Design the sliding carrier of a scrubbing strip at the front of a window cleaning robot. An eccentric drives it sideways by ±2 mm, 18 times a second, against 15 N. Yearly need: 40,000. Datum: robot centre on the glass; x forward, y left, z outward; mm.

- Cloth: 25.8 x 176, x 93 to 118.8, back at z 8, on two hook tapes 8 x 60 x 0.4. It presses with 4.5 N, at times much harder.
- Guides: bushes 9 long at y ±76, for 3 mm steel pins at x 103.5 and 113.5, z 18.9. The four pins are 22 long, knurled at one end, and move with this part.
- Drive: a ball bearing, 9 across, z 11.6 to 15.6, circles at radius 2 round (101, 0).
- Chassis: underside z 13, open above the guides (x 99.7 to 117.3, y 62 to 90.2 each side) and above the drive (15 x 19).
- Guide screws at (96.4, ±76) have 5.5 mm heads, z 9 to 11.4, and must be reachable from below. They hold the guides' feet, which lie under the chassis at z 11.4 to 13: y 67 to 85 at x 93.2 to 99.4, and y 71.5 to 80.5 from there to x 119.2, each side.
- Wet with cleaning fluid.

The four pins must stay parallel under a load that reverses 36 times a second. PBT with 30% glass is stiff, takes up little water and moulds to the final shape.

The base is a plate of 2.4 mm. On each side stand two lugs, at y 64.6 to 68 and 84 to 87.6. They leave 3.5 mm on both sides of the bush, so 1.5 mm remains at the end of the stroke. The pins are pressed in from outside until they stand on the last 1 mm of the inner lug, which sets their depth without a gauge.

Two walls, 2 mm thick, form a slot across the stroke for the bearing, with 0.1 mm a side. The bearing moves freely along x and pushes only along y.

Ribs along both edges end 0.5 mm under the chassis. When the glass presses hard, they bear there and relieve the pins.

Notches of 10.8 mm keep the guide screws reachable and clear of their heads over the whole stroke.

The part in CadQuery (millimetres):

```python
"""Mop carrier."""

import cadquery as cq

SIDES = (1, -1)
DRAFT, FINE_DRAFT = 1, 0.6
WALL = 2
RIB = 1.4
BELLY = 13
FLOOR_T = 2.6
FLOOR = BELLY + FLOOR_T
PLATE_LOW = 8
CARRIER_TOP = 10.4
TAPE_L = 60
TAPE_W = 8
TAPE_T = 0.4
MOP_X = (93, 118.8)
MOP_L = 176
THROW = 2
CRANK_X = 101
BEARING_D = 9
ROD_D, ROD_L, ROD_X, ROD_PITCH, ROD_Y, ROD_Z = 3, 22, 108.5, 10, 76, 18.9
LUGS = ((64.6, 68), (84, 87.6))  # the inner and the outer lug, along y
ROD_LEAD_IN = (3.8, 0.6)
ROD_SEAT = ROD_D - 0.01
GUIDE_SCREW_X = 96.4


def mirrored(points):
    return [(x, s * y) for x, y in points for s in SIDES]


def block(center, size, low, high, radius=0, taper=0):
    """An upright block on a rectangle, from one z to the other."""
    outline = cq.Sketch().rect(*size)
    if radius:
        outline = outline.vertices().fillet(radius)
    return (
        cq.Workplane("XY", origin=(center[0], center[1], low))
        .placeSketch(outline)
        .extrude(high - low, taper=taper)
    )


MOP_TAPES = [(sum(MOP_X) / 2, s * (TAPE_L / 2 + 8)) for s in SIDES]
GUIDE_SCREWS = mirrored([(GUIDE_SCREW_X, ROD_Y)])

carrier = block(
    ((MOP_X[0] + MOP_X[1] + 0.8) / 2, 0),
    (MOP_X[1] + 0.8 - MOP_X[0], MOP_L),
    PLATE_LOW,
    CARRIER_TOP,
    radius=2,
    taper=DRAFT,
)

# lugs for the rods
for low_y, high_y in LUGS:
    for place in mirrored([(ROD_X, (low_y + high_y) / 2)]):
        carrier = carrier.union(
            block(place, (ROD_PITCH + 6.6, high_y - low_y), CARRIER_TOP, ROD_Z + 3, 0.6, FINE_DRAFT)
        )

# the yoke in which the crank's bearing runs
for place in mirrored([(CRANK_X, BEARING_D / 2 + 0.1 + WALL / 2)]):
    carrier = carrier.union(block(place, (11, WALL), CARRIER_TOP, FLOOR, 0.5, FINE_DRAFT))

# ribs along both edges, which bear on the chassis when the glass presses hard
rib_end = LUGS[0][0] - THROW
carrier = carrier.union(
    block((MOP_X[1] - 0.5, 0), (RIB, 2 * rib_end), CARRIER_TOP, BELLY - 0.5, taper=2)
)
for place in mirrored([(MOP_X[0] + 1.3, (BEARING_D + rib_end) / 2)]):  # broken off beside the crank
    carrier = carrier.union(
        block(place, (RIB, rib_end - BEARING_D), CARRIER_TOP, BELLY - 0.5, taper=2)
    )

# the heads of the guides' screws pass in these, and are reached through them
for x, y in GUIDE_SCREWS:
    carrier = carrier.cut(block((x - 3, y), (12.8, 6.8 + 2 * THROW), PLATE_LOW, CARRIER_TOP, 2))

# The hook tapes lie flush, so that the cloth's back lies flat on the face round them.
for place in MOP_TAPES:
    carrier = carrier.cut(
        block(place, (TAPE_W + 0.6, TAPE_L + 0.6), PLATE_LOW, PLATE_LOW + TAPE_T, 2.3)
    )

# each rod is pressed in from outside, past a lead-in, until it stands on the floor of the inner lug
mouth = LUGS[1][1]
rod_seat = (
    cq.Workplane("XY", origin=(ROD_X, 0, ROD_Z))
    .polyline(
        [
            (0, mouth - ROD_L),
            (ROD_SEAT / 2, mouth - ROD_L),
            (ROD_SEAT / 2, mouth - ROD_LEAD_IN[1]),
            (ROD_LEAD_IN[0] / 2, mouth),
            (0, mouth),
        ]
    )
    .close()
    .revolve(360, (0, 0, 0), (0, 1, 0))
)
for seat in (rod_seat, rod_seat.mirror("XZ")):
    for a in SIDES:
        carrier = carrier.cut(seat.translate((a * ROD_PITCH / 2, 0, 0)))

result = carrier
```
